Each swing arm of a tracked robot ends its travel on two rubber buffers. I need the piece that holds one buffer off the hull.

Measure from the outer face of the hull wall. The wall is 10 mm aluminium with a 9 mm hole on the buffer's axis. It can be reached from inside, and the hole must stay watertight. The buffer is a polyurethane ring with a 16 mm bore, 32 outside and 12 long. The arm's edge is a 6 mm plate that moves between 35 and 41 mm from the wall, and the ring must cover all of that band. Wheels and springs begin at 43 mm.

A hard landing pushes the ring sideways with 2 kN. Expect mud, rain and -20 to 50 °C. We need 480 a year.

The post is a short cantilever with 2 kN acting 38 mm from the wall, so 76 N m at its foot. I turn it from 6061-T6 bar in one piece, part it off and anodise it.

The foot is 30 mm across. Tipping about its edge pulls the screw with 76 N m / 14.5 mm = 5.2 kN, which an M8 can hold. The screw comes from inside the hull with a bonded seal under its head, so the post has a blind M8 thread, 17 mm deep.

A cone leads from the foot to a 20 mm neck. At the cone's end, 26 mm from the load and with the thread inside, the stress is 2000 x 26 / 761 mm³ = 68 MPa, well below the alloy's yield.

The last 12 mm are turned to 15.96 mm for the ring, which is glued on against a shoulder at 29 mm. The ring then covers 29 to 41 mm, and the arm meets its outer half.

CAD program (build123d, mm):

```python
"""Stop post. Carries a buffer ring beside an arm's inner cheek."""

from build123d import *

LEAD = 0.5  # lead-in chamfer
PITCH = {2.5: 0.45, 3: 0.5, 4: 0.7, 5: 0.8, 6: 1, 8: 1.25, 10: 1.5, 12: 1.75, 16: 2, 20: 1.5}  # M20 is the fine thread of cable glands
TRACK_Y = 302
STOP_FOOT = (30, 4)
STOP_RING = (16, 32, 12)
ARM_IN = 49
HULL_HALF = 212
CUT = Mode.SUBTRACT


def half_section(*points):
    """The (r, z) outline of a round piece."""
    return Face(Wire.make_polygon([(r, 0, z) for r, z in points]))


def tapped(d, depth):
    """A blind thread down from the current places, with the tap drill's run-out and point."""
    core, floor = (d - PITCH[d]) / 2, -depth - 2 * PITCH[d]
    section = half_section((0, 0), (d / 2, 0), (d / 2, -depth), (core, -depth), (core, floor), (0, floor - 0.6 * core))
    add(Solid.revolve(section, 360, Axis.Z), mode=CUT)


STOP_L = TRACK_Y - ARM_IN - HULL_HALF

(foot, thick), seat, shoulder = STOP_FOOT, STOP_RING[0] / 2 - 0.02, STOP_L - STOP_RING[2]
with BuildPart() as post:
    revolve(half_section((0, 0), (foot / 2 - LEAD, 0), (foot / 2, LEAD), (foot / 2, thick), (seat + 2, 3 * thick), (seat + 2, shoulder), (seat, shoulder),
                         (seat, STOP_L - LEAD), (seat - LEAD, STOP_L), (0, STOP_L)), Axis.Z)
    with Locations(Rot(180, 0, 0)):
        tapped(8, 17)

result = post.part
```
